- Turns a motor's rotation into the 4 mm stroke of a diaphragm pump; 300 a year.
- Datum: underside of the motor's mounting plate, on the shaft's axis; distances count downwards, in mm.
- Motor shaft: 4 across with a flat 0.5 deep, ending at 9.
- The part drives a ball bearing, 4 x 13 x 5, whose inner ring is 6.9 across. The bearing runs in a slot 13.1 wide in a yoke; the yoke's top is at 16 and the slot's floor at 22.
- The cavity around it is 26 wide. At its top the heads of the motor's three screws reach down to 2.4 and leave a circle 15.4 across free about the shaft's axis.
- 3,000 rpm for 24 hours at a time; about 10 N from the yoke, changing sides each turn.
- It must come off the shaft for service.

A stroke of 4 mm needs a crank pin 2 mm off the shaft's axis. I make body and pin in one piece of 303 stainless, so nothing can work loose between them.

The body is 14 mm across and 14 mm long, from 1 to 15 mm below the mounting plate, which keeps it 1 mm above the yoke. Its 4 mm bore is blind and takes 8 mm of shaft. An M3 set screw at the middle of that length bears on the shaft's flat and lets the part come off.

The pin is ground to 4.005 mm, a light press fit in the bearing. Above it a shoulder 6 mm across and 1.5 mm high touches only the inner ring and holds the bearing off the body. The 5 mm of pin left equals the bearing's width, so the bearing runs from 16.5 to 21.5, clear of the slot's floor.

The model, in OpenSCAD:

```openscad
// Eccentric. z = 0 is the body's lower face, 15 mm below the underside of the mounting plate; z points up.

$fn = 96;

THROW = 2;
ECCENTRIC_H = 14;
GRUB_Z = 10;
CRANK_PIN = 4.005;  // k5 seat of a 624 bearing
CRANK_L = 6.5;

eps = 0.01;

module eccentric() {
    chamfer = 0.4;
    rotate_extrude()
        polygon([
            [0, 0],
            [7, 0],
            [7, ECCENTRIC_H - chamfer],
            [7 - chamfer, ECCENTRIC_H],
            [0, ECCENTRIC_H]
        ]);
}

module bore() {
    translate([0, 0, 2.5])
        cylinder(h = ECCENTRIC_H - 2.5 + eps, r = 2);
}

module shoulder() {
    translate([0, THROW, -1.5])
        cylinder(h = 1.5 + eps, d = 6);
}

module crank_pin() {
    translate([0, THROW, -CRANK_L])
        cylinder(h = CRANK_L + eps, d = CRANK_PIN);
}

module grub_hole() {
    translate([0, -1, GRUB_Z])
        rotate([90, 0, 0])
            cylinder(h = 6 + eps, d = 3);
}

difference() {
    union() {
        eccentric();
        shoulder();
        crank_pin();
    }
    bore();
    grub_hole();
}
```
